Two a year: the end closures of the ROV's connector box, each of which also holds the copper elbow through which the wires leave.

Take the centre of the sealing face as datum, x along the long side. The box's end flange is 143 x 95 mm, R5, with M4 screws at (±50.8, ±40.8), (0, ±40.8) and (±63.5, 0). Its O-ring lies in the flange's own groove, 109.6 x 58.8 mm over the outside. The opening behind is 95.2 x 44.4 mm, and you may use 20 mm of its depth.

The elbow enters at the centre, square to the face. It is 22.2 mm outside and 19.8 mm inside, and turns through a right angle; the axis of its outer leg lies 27 mm outside the cap. Wires pass through it. Water presses with 0.05 MPa, and a student may lift the whole vehicle by the hose: 220 N across the elbow.

The elbow's joint decides the shape. 220 N acting 27 mm outside the face tries to lever the elbow out. In a plain 9.5 mm plate with a 2 mm stop, the bond would be 7.5 mm long and see about 34 MPa at its edges. Made 18 mm long it sees about 7 MPa, which epoxy can take.

So a boss, 32 mm across and 10.5 mm high, reaches into the box's opening. The cap is milled from thick aluminium 6061-T6 plate, with the sealing face cut down round the boss. That face stays plain, since the groove is in the flange.

The socket is 22.5 mm, 0.15 mm larger all round than the elbow, for the epoxy. It ends on a 2 mm lip with a 19.8 mm hole that matches the elbow's bore, and the inner mouth is chamfered 1 mm for the wires. The outline and the eight 4.5 mm holes follow the flange.

CAD program (build123d, mm):

```python
"""Box cap."""

from build123d import *

SIDES = (-1, 1)
HANGING = (Align.CENTER, Align.CENTER, Align.MAX)
leg = 25.4
pitch = 25.4  # index holes
gauge = 16  # from an angle's heel to its row of holes
screw_hole = 4.5
weld_room = 6  # between a welded tube and the edge of the rail that its flange is screwed to: a 4 mm fillet and 2 to spare
past_weld = weld_room + leg - gauge  # from the tube to the rail's row of holes
plate_t = 9.5
box_h = 50.8
box_row = box_h / 2 + past_weld
box_flange_w = 143
box_flange_h = 95
box_flange_r = 5
box_bolts = [(n * 2 * pitch, s * box_row) for s in SIDES for n in (-1, 0, 1)] + [(s * 2.5 * pitch, 0) for s in SIDES]
elbow_bore = 19.8
bond_d, bond_length, boss_d, boss_h = 22.5, 18, 32, 10.5  # a box cap's socket for its epoxied elbow runs on into a boss inside the box
mouth_break = 1  # on the edges that the wires pass


def box_plate_sketch():
    with BuildSketch() as sketch:
        RectangleRounded(box_flange_w, box_flange_h, box_flange_r)
        with Locations(box_bolts):
            Circle(screw_hole / 2, mode=Mode.SUBTRACT)
    return sketch.sketch


with BuildPart() as cap:
    extrude(box_plate_sketch(), plate_t)
    Cylinder(boss_d / 2, boss_h, align=HANGING)
    with Locations((0, 0, plate_t)):
        CounterBoreHole(elbow_bore / 2, bond_d / 2, bond_length)
    chamfer(cap.edges().filter_by(GeomType.CIRCLE).group_by(Axis.Z)[0].sort_by(SortBy.RADIUS)[0], mouth_break)

result = cap.part
```
